An underwater vehicle's two side plates are tied together by round bars. This part joins a bar's end to a plate. Distances run along the bar from the plate's inner face.

- Bar: 19.05 mm across, ending 5 mm from the plate, with a 5 mm cross hole at 10.5 mm. The pin for it is 40 mm long.
- Plate: 12.7 mm thick, with a 4.1 mm hole on the bar's axis and four 5.5 mm holes on a 14.4 mm radius, at 45 degrees to the cross hole. M5 × 20 screws come from outside.
- A 4 mm dowel centres the joint in the plate.
- The bar may carry a 0.7 kg tool, 7 N, close to one end. It must not turn.
- Fresh and sea water.
- 160 a year.

The load is small, so the neighbours' holes settle most of the shape. I turn the flange from 6061 bar, then tap and cross-drill it in a jig. Bare 6061 pits in sea water, so it is anodised last; the sizes here hold after anodising.

It is 40 mm across, so the 40 mm pin spans it without standing out. That diameter also leaves 3.1 mm of metal outside the M5 threads. A 5 mm floor fills the gap between bar and plate and grips the dowel in a 3.98 mm hole.

The socket is 19.2 mm, 0.15 over the bar, so the bar slides in by hand; the cross pin stops it turning. At 16 mm total length, 3 mm of socket remains beyond the pin hole. The M5 threads run right through, which needs no depth control, and the screws engage 20 − 12.7 = 7.3 mm.

CAD program (OpenSCAD, mm):

```openscad
// Bar flange.

$fn = 96;

DOWEL_GRIP = 0.02;  // dowel holes are reamed this much under
SPRING_PIN_D = 5;
BAR_SEAT_D = 19.2;
FLANGE_D = 40;
FLANGE_L = 16;
FLANGE_FLOOR = 5;
FLANGE_SCREW_R = 14.4;
FLANGE_SCREW_HOLE_D = 5;
FLANGE_PIN_Z = 10.5;
BEAM_DOWEL_D = 4;

FLANGE_FOOT_CHAMFER = 0.5;
FLANGE_TOP_CHAMFER = 1;
BAR_SEAT_CHAMFER = 0.5;

eps = 0.1;

// Half section of the turned piece as (radius, z), with its chamfers drawn out.
module section() {
    flange_r = FLANGE_D / 2;
    seat_r = BAR_SEAT_D / 2;
    dowel_r = (BEAM_DOWEL_D - DOWEL_GRIP) / 2;

    polygon([
        [dowel_r, 0],
        [flange_r - FLANGE_FOOT_CHAMFER, 0],
        [flange_r, FLANGE_FOOT_CHAMFER],
        [flange_r, FLANGE_L - FLANGE_TOP_CHAMFER],
        [flange_r - FLANGE_TOP_CHAMFER, FLANGE_L],
        [seat_r + BAR_SEAT_CHAMFER, FLANGE_L],
        [seat_r, FLANGE_L - BAR_SEAT_CHAMFER],
        [seat_r, FLANGE_FLOOR],
        [dowel_r, FLANGE_FLOOR]
    ]);
}

module flange() {
    difference() {
        rotate_extrude() section();

        // screw holes
        for (a = [45 : 90 : 315])
            rotate([0, 0, a])
                translate([FLANGE_SCREW_R, 0, -eps])
                    cylinder(d = FLANGE_SCREW_HOLE_D, h = FLANGE_L + 2 * eps);

        // spring pin hole, across the bar seat
        translate([0, 0, FLANGE_PIN_Z])
            rotate([0, 90, 0])
                cylinder(d = SPRING_PIN_D, h = FLANGE_D + 2 * eps, center = true);
    }
}

flange();
```
